Design the tray of a 48 V battery pack that slides into a UPS bay. Datum: bay floor, pack centre, x forward, y to the right seen from the front.

- Batteries: four, 151 x 94 x 65 mm ±2 %, 2.5 kg, lying 65 high and 151 across, centred at x = ±49.3 and ±159.7. Terminals face the gaps at x = ±104.5.
- Fuse, 10 x 20 x 15 mm: at x = -104.5, y = 4.
- Bay: x from -215.5; y from -83 to 84, and to -88 between z = 21 and 61.
- Flange: x = 209.5, M4 holes at y = ±89, z = 7.
- Cover: meets you at z = 41, at the ends at 49. Its 3.5 mm screws: x = ±104.5 with y = -81 and 74.8; x = 217.3 with y = -62.5, -22.5 and 58.5.
- Connector: back at x = 216.5, screws at y = -46 and -26, z = 21.5. It is 32.5 mm high, centred on the screws, and its left end is at y = -51.

You and the cover share a hand grip for 600 N. Insulating, UL 94 V-0, 40,000 a year.

The tray must insulate, locate 10 kg of batteries and carry the front fittings. I mould it in PC-ABS V0, with 2.5 mm walls and a 2 mm floor. The left wall steps out to y = -86 from z = 22.5 upwards. That fills the bay's groove, gives the left screws their bosses and still draws straight.

Ribs at the batteries' ends stand at y = ±77.1, so a battery 2 % over length (±77.0) drops in. They reach z = 38, above the battery's middle. A centre wall and spacers keep the gaps open. Two hooks hold the fuse; a window in the floor forms their undersides.

Two slides at the front shape the ears and the connector's seat. The ears are 7.5 mm thick with 5.5 mm pockets, which keeps the sections thin, and 4.8 mm holes. Two 7 mm bosses enter the connector's back by 2 mm. The lower half of the grip has two cells 33 mm wide for the fingers. Tongues 1.1 mm thick on the rim align the cover.

CAD program (CadQuery, mm):

```python
"""Lower shell. Stepped tray with pockets for four batteries, two ears, and the seat of the plug."""

import cadquery as cq
from math import atan2, degrees, hypot, radians, sqrt, tan

UP, DOWN = cq.Vector(0, 0, 1), cq.Vector(0, 0, -1)
FORWARD, BACK = cq.Vector(1, 0, 0), cq.Vector(-1, 0, 0)
SIDES = (-1, 1)
WALL, FLOOR, RIB = 2.5, 2, 1.5
DRAFT, FINE_DRAFT, LEAD_ANGLE = 1, 0.6, 25
LEAN, FINE_LEAN = tan(radians(DRAFT)), tan(radians(FINE_DRAFT))
END, HEIGHT = 211, 75.5
NEAR, BELT, FAR = -80.6, -86, 81.5  # side walls at the seam; the belt keys the case in its bay
BELT_Z = (22.5, 60)
SEAM, END_SEAM, RAMP_X = 41, 49, 188  # the seam rises at 45 degrees near each end
CORNER_R, END_R, COVE_R, RECESS_R = 3.2, 3, 2, 1.5
TONGUE_T = 1.1
TONGUE_H = 2.5
TONGUE_RUNS = ((-180, -118), (-91, 91), (118, 180))
REAR_TONGUE = (-70, 70)
GAP_X, GAP = 104.5, 16.4
RECESS_W, RECESS_Y, RECESS_Z = 10.5, -76, (36, 51.5)
WELL_Y = (70.5, 79)  # the recesses under the far screws start at y = 70.5
SIDE_SCREW_Y = (-81, 74.8)
SIDE_BOSS_Z = 27.5
BOSS_D = 7
PILOT_D = 2.8
FRONT_SCREW_L = 10
PANEL_DEPTH = 0.3
GATE_X, GATE_Y, GATE_D, DIMPLE_D = 90, (-51, 58.5), 2, 4.5
GATES = [(s * GATE_X, y) for s in SIDES for y in GATE_Y]
EAR_X, EAR_POCKET = (209.5, 217), 5.5
EAR_HOLE_Y, EAR_HOLE_Z, EAR_HOLE_D, EAR_LUG_R = 89, (7, 66), 4.8, 4.8
EAR_Y, EAR_MID, EAR_TOE, EAR_RIM = (66, 90), 78, 87.5, 1.8
LOW_EAR_H, LOW_EAR_BARS, STAR_Z, HUB_R, STRUT_Y = 39, (5.5, 11, 17.3), 27.5, 3.5, 84.5
GRIP_X = 225.5
GRIP_Y = (-30, 66)
GRIP_RIBS, GRIP_STEP_Y, GRIP_UNDER = (-16.5, 18, 52.5), 12, (40, 41)
FINGER_CELLS = [(a + RIB / 2, b - RIB / 2) for a, b in zip(GRIP_RIBS, GRIP_RIBS[1:])]  # two fingers each, from above
CELL_FLOOR, CELL_R, LAP_PLAY = 43, 2, 0.15  # the cells go on down into the lower shell
BOSS_CELL_Y, BOSS_CELL_TOP = 53.5, 46  # under the grip's far screw
BRIDGE_Y, BRIDGE_Z = (64, 67.5), (37.5, 43)  # ties the grip to the far ear
LUG_X, LUG_Y, LUG_W, LUG_R, LUG_WALL = 222, -62.5, 11, 2.5, 2
FRONT_SCREWS = [(217.3, y) for y in (LUG_Y, -22.5, 58.5)]
FLANGE_Z = END_SEAM + WALL
BATTERY_H = 94
BATTERY_L = 151
FLOOR_RIB_H, BATTERY_PLAY = 4.5, 1  # the pockets take batteries 2% over size
STOP_T, STOP_TOP, SPACER_Y = 1.8, 38, -68  # ribs that reach above the batteries' middle
END_RIB_PITCH, END_RIB_PLAY, END_RIB_LEAD = 60, 1.6, (1.2, 5)  # ribs at the batteries' ends, which clear one 2% over length
BATTERY_X = [s * GAP_X + t * (GAP + BATTERY_H) / 2 for s in SIDES for t in SIDES]
FUSE = (10, 20, 15)
FUSE_XY = (-GAP_X, 4)
CLIP_W, CLIP_T, CLIP_BARB, CLIP_HEAD, FUSE_PLAY = 8, 1.8, 0.6, 3.5, 0.1  # two hooks hold the fuse
PLUG_AT = (222.5, -51, 21.5)
PLUG_W = 32.5
PLUG_T = 12
MATE_PLAY = 0.2
PLUG_SCREW_Y = (5, 25)
SPIGOT, SEAT_L = 2, 28  # the case's two bosses enter the plug's back, which lies on their ribs
LEDGE_X, LEDGE_L, FENCE_X, FENCE_GAP, FENCE_T = 219, 32, 216, 1, 2


def around(middle, size):
    return middle - size / 2, middle + size / 2


def drafted(sketch, at, way, depth, draft):
    """A sketch drawn out from its place along way, which narrows by its draft."""
    solid = cq.Workplane().placeSketch(sketch).extrude(depth, taper=draft).val()
    base = cq.Plane(cq.Vector(at), cq.Vector(way.z, way.x, way.y), way)
    return solid.moved(cq.Location(base))


def block(xs, ys, zs, way=UP, radius=0, draft=DRAFT):
    """A block between these limits, which narrows by its draft along way."""
    size = cq.Vector(*[abs(b - a) for a, b in (xs, ys, zs)])
    middle = cq.Vector(*[(a + b) / 2 for a, b in (xs, ys, zs)])
    depth = abs(size.dot(way))
    x_dir = cq.Vector(way.z, way.x, way.y)
    sketch = cq.Sketch().rect(abs(size.dot(x_dir)), abs(size.dot(way.cross(x_dir))))
    if radius:
        sketch = sketch.vertices().fillet(radius)
    return drafted(sketch, middle - way * (depth / 2), way, depth, draft)


def peg(at, way, diameter, length, draft=FINE_DRAFT):
    """A boss or core pin, which narrows by its draft along way."""
    radius = diameter / 2
    return cq.Solid.makeCone(radius, radius - length * tan(radians(draft)), length, cq.Vector(at), way)


def across(points):
    """An outline in x and z, drawn right across the case."""
    return cq.Workplane("XZ", origin=(0, 2 * FAR, 0)).polyline(points).close().extrude(4 * FAR)


def beyond_seam():
    """All that lies above the stepped seam."""
    half = [(RAMP_X, SEAM), (RAMP_X + END_SEAM - SEAM, END_SEAM), (1.5 * END, END_SEAM), (1.5 * END, 2 * HEIGHT)]
    return across(half + [(-x, h) for x, h in reversed(half)])


def wall_y(y, z):
    """Where the side wall that has y at the seam lies at height z."""
    return y - LEAN * abs(z - SEAM) * (1 if y > 0 else -1)


def wall_x(z):
    return END + LEAN * (z - END_SEAM)


def hull(section, inset):
    """The rounded section (y, z, radius) drawn between the drafted end walls, moved in by inset."""
    open_z, reach = section[0][1], END + WALL
    corners = [cq.Vector(-reach, y, z) for y, z, _ in section]
    face = cq.Face.makeFromWires(cq.Wire.makePolygon(corners, close=True))
    for corner, (_, _, radius) in zip(corners, section):
        if radius:
            nearest = min(face.Vertices(), key=lambda v: (v.Center() - corner).Length)
            face = face.fillet2D(radius, [nearest])
    outline = face.outerWire()
    if inset:
        outline = outline.offset2D(-inset)[0]
    low, high = -WALL, open_z + WALL
    x0, x1 = wall_x(low) - inset, wall_x(high) - inset
    return (
        cq.Workplane("YZ", origin=(-reach, 0, 0))
        .add(outline)
        .toPending()
        .extrude(2 * reach)
        .intersect(across([(-x0, low), (x0, low), (x1, high), (-x1, high)]))
        .faces("<X or >X")
        .edges()
        .filter(lambda e: abs(e.Center().z - open_z) > inset + 1)
        .fillet(END_R - inset)
    )


def lower_body(inset=0):
    """The lower shell's outside, or with inset the room in it."""
    z, rim = BELT_Z[0], END_SEAM + 2 * WALL
    floor, thin = min(0, FLOOR - inset), min(inset, RIB)  # floor and recesses are thinner than the walls
    spread, mouth = LEAN * (rim - SEAM), RECESS_W + 2 * FINE_LEAN * RECESS_Z[0]
    section = [(BELT - spread, rim, 0), (wall_y(BELT, z), z, CORNER_R), (wall_y(NEAR, z), z, COVE_R),
               (wall_y(NEAR, floor), floor, CORNER_R), (wall_y(FAR, floor), floor, CORNER_R), (FAR + spread, rim, 0)]
    body = hull(section, inset)
    top = RECESS_Z[0] - 0.1

    def on_mouth(edge):
        """Whether an edge of a recess lies on the outside of the shell, below the recess's top."""
        box = edge.BoundingBox()
        return box.zmin < top and (box.zmax < top or abs(edge.Center().y) > WELL_Y[1])

    for s in SIDES:
        for y, out in ((RECESS_Y, -1), (WELL_Y[0], 1)):
            xs = around(s * GAP_X, mouth + 2 * thin)
            ys = (y - out * thin, y + out * 2 * RECESS_W)
            body = body.cut(block(xs, ys, (-1, RECESS_Z[0] + inset), UP, COVE_R + thin, FINE_DRAFT))
            if not inset:
                recess = cq.selectors.BoxSelector(
                    (xs[0] - 0.1, y - out * 0.1, -1), (xs[1] + 0.1, ys[1], RECESS_Z[0] + 1), boundingbox=True
                )
                body = body.edges(recess).filter(on_mouth).fillet(RECESS_R)
    return body


def low_ear():
    """A lattice ear on the far side. bars: the two ends of each rib, in y and z."""
    (y0, y1), reach = EAR_Y, EAR_Y[1] - EAR_MID
    hole = (EAR_HOLE_Y, EAR_HOLE_Z[0])
    outline = [(y0, 0), (EAR_TOE, 0), (y1, y1 - EAR_TOE), (y1, LOW_EAR_H), (y0, LOW_EAR_H), (y0, 0)]
    bars = [((y0, z), (y1, z)) for z in (*LOW_EAR_BARS, STAR_Z)]
    bars += [((EAR_MID, 0), (EAR_MID, LOW_EAR_H)), ((STRUT_Y, LOW_EAR_BARS[1]), (STRUT_Y, LOW_EAR_BARS[2]))]
    drop = STAR_Z - LOW_EAR_BARS[2]
    bars += [((EAR_MID - s * drop, STAR_Z - drop), (EAR_MID + s * reach, STAR_Z + reach)) for s in SIDES]
    rim = (EAR_RIM - RIB / 2) / sqrt(2)
    bars.append(((EAR_TOE - rim, rim), (y1 - rim, y1 - EAR_TOE + rim)))  # the rim along the toe

    # the ribs widen towards the floor of the pockets
    floor_x, spread = EAR_X[1] - EAR_POCKET, FINE_LEAN * EAR_POCKET
    ribs = [
        peg((floor_x, EAR_MID, STAR_Z), FORWARD, 2 * (HUB_R + spread), EAR_POCKET),
        peg((floor_x, *hole), FORWARD, EAR_HOLE_D + 2 * (RIB + spread), EAR_POCKET),
    ]
    for (ya, za), (yb, zb) in bars:
        length, angle = hypot(yb - ya, zb - za), degrees(atan2(zb - za, yb - ya))
        rib = cq.Sketch().push([((ya + yb) / 2, (za + zb) / 2)]).rect(length, RIB + 2 * spread, angle)
        ribs.append(drafted(rib, (floor_x, 0, 0), FORWARD, EAR_POCKET, FINE_DRAFT))
    room = block((floor_x, EAR_X[1]), (y0 + EAR_RIM, y1 - EAR_RIM), (EAR_RIM, LOW_EAR_H - EAR_RIM), BACK, draft=FINE_DRAFT)
    cells = cq.Workplane(obj=room).cut(cq.Workplane().add(ribs))

    # the ear's back leans forward from its top
    lean = FINE_LEAN * LOW_EAR_H
    behind = across([(EAR_X[0] - lean, -LOW_EAR_H), (EAR_X[0] + 2 * lean, -LOW_EAR_H), (EAR_X[0] - lean, 2 * LOW_EAR_H)])
    face = cq.Sketch().polygon(outline).vertices("<Y or >Y").fillet(1)
    depth = EAR_X[1] - EAR_X[0]
    return (
        cq.Workplane(obj=drafted(face, (EAR_X[0], 0, 0), FORWARD, depth, DRAFT))
        .union(peg((EAR_X[0], *hole), FORWARD, 2 * EAR_LUG_R, depth, DRAFT))
        .cut(behind)
        .cut(cells)
        .cut(peg((EAR_X[1], *hole), BACK, EAR_HOLE_D, 2 * EAR_POCKET))
    )


def tongues():
    """The lower shell's tongues."""
    out = []
    for run in TONGUE_RUNS:
        for inner, way in ((BELT + WALL, -1), (FAR - WALL, 1)):
            out.append(block(run, (inner, inner + way * TONGUE_T), (SEAM, SEAM + TONGUE_H)))
    rear = (-END + WALL, -END + WALL - TONGUE_T)
    return out + [block(rear, REAR_TONGUE, (END_SEAM, END_SEAM + TONGUE_H))]


def laps(play):
    """The rebates for the tongues by which the upper half of the grip's bar leans on the lower."""
    xs = (GRIP_X - WALL - 2 * play, GRIP_X - WALL + TONGUE_T + play)
    return [block(xs, (a + CELL_R - 2 * play, b - CELL_R + 2 * play), (END_SEAM - TONGUE_H - 2 * play, END_SEAM), DOWN) for a, b in FINGER_CELLS]


def finger_cells(zs):
    return [block((END - 2 * WALL, GRIP_X - WALL), ys, zs, DOWN, CELL_R, FINE_DRAFT) for ys in FINGER_CELLS]


SIDE_SCREWS = [(s * GAP_X, y) for s in SIDES for y in SIDE_SCREW_Y]
ROOT_X = END - RIB  # what stands on the front wall starts inside it


def lower_front():
    """What the lower shell carries on its front wall: screw lug, lower half of the grip, and the plug's seat."""
    plug_back = PLUG_AT[0] - PLUG_T / 2
    ledge = PLUG_AT[2] - PLUG_W / 2 - MATE_PLAY
    fence = PLUG_AT[1] - FENCE_GAP
    lug = (
        cq.Workplane(obj=block((ROOT_X, LUG_X), around(LUG_Y, LUG_W), (SEAM, FLANGE_Z), FORWARD))
        .faces(">X")
        .edges("|Z")
        .fillet(LUG_R)
    )
    grip = (
        cq.Workplane(obj=block((ROOT_X, GRIP_X), (GRIP_Y[0], GRIP_STEP_Y), (GRIP_UNDER[0], FLANGE_Z), FORWARD))
        .faces(">X")
        .edges("<Y")
        .fillet(LUG_R)
    )
    inside = (END - WALL, GRIP_X - WALL)
    front = (
        lug.union(grip)
        .cut(beyond_seam())
        .union(block((ROOT_X, GRIP_X), (GRIP_STEP_Y - 1, GRIP_Y[1]), (GRIP_UNDER[1], END_SEAM), DOWN))
        .cut(block((END - WALL, END + WALL), around(LUG_Y, LUG_W - 2 * LUG_WALL), (SEAM + WALL, END_SEAM), DOWN))
        .cut(block(inside, (GRIP_Y[0] + WALL, GRIP_RIBS[0] - RIB / 2), (CELL_FLOOR, END_SEAM), DOWN))
        .cut(cq.Workplane().add(finger_cells((CELL_FLOOR, END_SEAM)) + laps(LAP_PLAY)))
        .cut(block(inside, (BOSS_CELL_Y, GRIP_Y[1] - WALL), (GRIP_UNDER[1], BOSS_CELL_TOP)))
        .union(block((ROOT_X, EAR_X[1] - 0.5), BRIDGE_Y, BRIDGE_Z, FORWARD))
        .union(peg((*FRONT_SCREWS[1], GRIP_UNDER[0] + 1), UP, BOSS_D, END_SEAM - GRIP_UNDER[0] - 1))
        .union(peg((*FRONT_SCREWS[2], END_SEAM), DOWN, BOSS_D, END_SEAM - GRIP_UNDER[1]))
        .union(block((ROOT_X, FENCE_X), (fence - FENCE_T, fence), (ledge - 1, SEAM), FORWARD))
        .union(block((ROOT_X, LEDGE_X), (fence - FENCE_T - 0.5, fence + LEDGE_L), (ledge - FENCE_T, ledge), FORWARD))
    )
    for y in PLUG_SCREW_Y:
        front = front.union(peg((ROOT_X, PLUG_AT[1] + y, PLUG_AT[2]), FORWARD, BOSS_D, plug_back + SPIGOT - ROOT_X))
        front = front.union(block((ROOT_X, plug_back), around(PLUG_AT[1] + y, RIB), around(PLUG_AT[2], SEAT_L), FORWARD))
    return front.union(block((ROOT_X, plug_back), [PLUG_AT[1] + y for y in PLUG_SCREW_Y], around(PLUG_AT[2], RIB), FORWARD))


def battery_stops():
    """Ribs that locate the batteries: at their ends, between the two pairs, and in the terminal gaps."""
    root, end = WALL - 1, BATTERY_L / 2 + END_RIB_PLAY
    zs = (root, STOP_TOP)
    half = [(end, 0), (end + FINE_LEAN * STOP_TOP, STOP_TOP - END_RIB_LEAD[1]), (end + END_RIB_LEAD[0], STOP_TOP)]
    room = (
        cq.Workplane("YZ", origin=(-END, 0, 0))
        .polyline(half + [(-y, z) for y, z in reversed(half)])
        .close()
        .extrude(2 * END)
    )
    ends = [block(around(x + s * END_RIB_PITCH / 2, STOP_T), (BELT, FAR), zs, draft=FINE_DRAFT) for x in BATTERY_X for s in SIDES]
    stops = (
        cq.Workplane()
        .union(cq.Workplane().add(ends))
        .cut(room)
        .union(block(around(0, STOP_T), (BELT, FAR), zs, draft=FINE_DRAFT))
    )
    for s in SIDES:  # at the far side the screw recesses keep the gaps open
        stops = stops.union(block(around(s * GAP_X, GAP - 2 * BATTERY_PLAY - 0.4), around(SPACER_Y, STOP_T), zs, draft=FINE_DRAFT))
        stops = stops.union(block(around(s * GAP_X, STOP_T), (RECESS_Y, SPACER_Y), zs, draft=FINE_DRAFT))
        for t in SIDES:
            x = s * GAP_X + t * (GAP / 2 - BATTERY_PLAY - RIB / 2)
            stops = stops.union(block(around(x, RIB), (BELT, FAR), (root, FLOOR + FLOOR_RIB_H)))
    return stops.intersect(lower_body(1))


def fuse_window():
    """The room between the fuse's hooks, which is open through the floor."""
    top = FLOOR + FUSE[2] + FUSE_PLAY
    width = FUSE[0] + 2 * (FUSE_PLAY + FINE_LEAN * top)
    return block(around(FUSE_XY[0], width), around(FUSE_XY[1], CLIP_W + 1), (0, top), draft=FINE_DRAFT)


def fuse_clip():
    """Two hooks and two end stops for the fuse."""
    (x, y), top = FUSE_XY, FLOOR + FUSE[2] + FUSE_PLAY
    mouth = FUSE[0] + 2 * (CLIP_HEAD * tan(radians(LEAD_ANGLE)) - CLIP_BARB)
    hooks = block(around(x, FUSE[0] + 2 * (CLIP_T + FUSE_PLAY)), around(y, CLIP_W), (FLOOR - 0.5, top + CLIP_HEAD), draft=FINE_DRAFT)
    clip = cq.Workplane(obj=hooks).cut(
        block(around(x, mouth), around(y, 2 * CLIP_W), (top, top + CLIP_HEAD), DOWN, draft=LEAD_ANGLE)
    )
    for s in SIDES:
        stop = y + s * (FUSE[1] / 2 + FUSE_PLAY + RIB / 2)
        clip = clip.union(block(around(x, FUSE[0] + 2 * RIB), around(stop, RIB), (FLOOR - 0.5, FLOOR + FLOOR_RIB_H)))
    return clip


def dimples():
    """Rings that sink the four gates."""
    return cq.Workplane().pushPoints(GATES).circle(DIMPLE_D / 2).circle(GATE_D / 2).extrude(PANEL_DEPTH)


part = (
    lower_body()
    .cut(lower_body(WALL))
    .cut(beyond_seam())
    .union(cq.Workplane().add(tongues()))
    .union(battery_stops())
    .union(fuse_clip())
    .cut(fuse_window())
    .cut(dimples())
)
for x, y in SIDE_SCREWS:
    ys = (BELT + 0.4, RECESS_Y + 1) if y < 0 else (WELL_Y[0] - 1, FAR - 0.4)
    part = (
        part.union(block(around(x, RIB), ys, (SIDE_BOSS_Z + 0.5, RECESS_Z[0] + 1), DOWN))
        .union(peg((x, y, RECESS_Z[0] + 1), DOWN, BOSS_D, RECESS_Z[0] + 1 - SIDE_BOSS_Z))
        .union(peg((x, y, RECESS_Z[0] + 1), UP, BOSS_D, SEAM - RECESS_Z[0] - 1))
    )
far_ear = low_ear()
part = part.union(far_ear).union(far_ear.mirror("XZ")).union(lower_front())

seat = PLUG_AT[0] - PLUG_T / 2 + SPIGOT
pilots = [peg((*at, SEAM), DOWN, PILOT_D, SEAM - SIDE_BOSS_Z - 2) for at in SIDE_SCREWS]
pilots += [peg((*at, END_SEAM), DOWN, PILOT_D, FRONT_SCREW_L + 1) for at in FRONT_SCREWS]
pilots += [peg((seat, PLUG_AT[1] + y, PLUG_AT[2]), BACK, PILOT_D, seat - ROOT_X - 0.7) for y in PLUG_SCREW_Y]

result = part.cut(cq.Workplane().add(pilots))
```
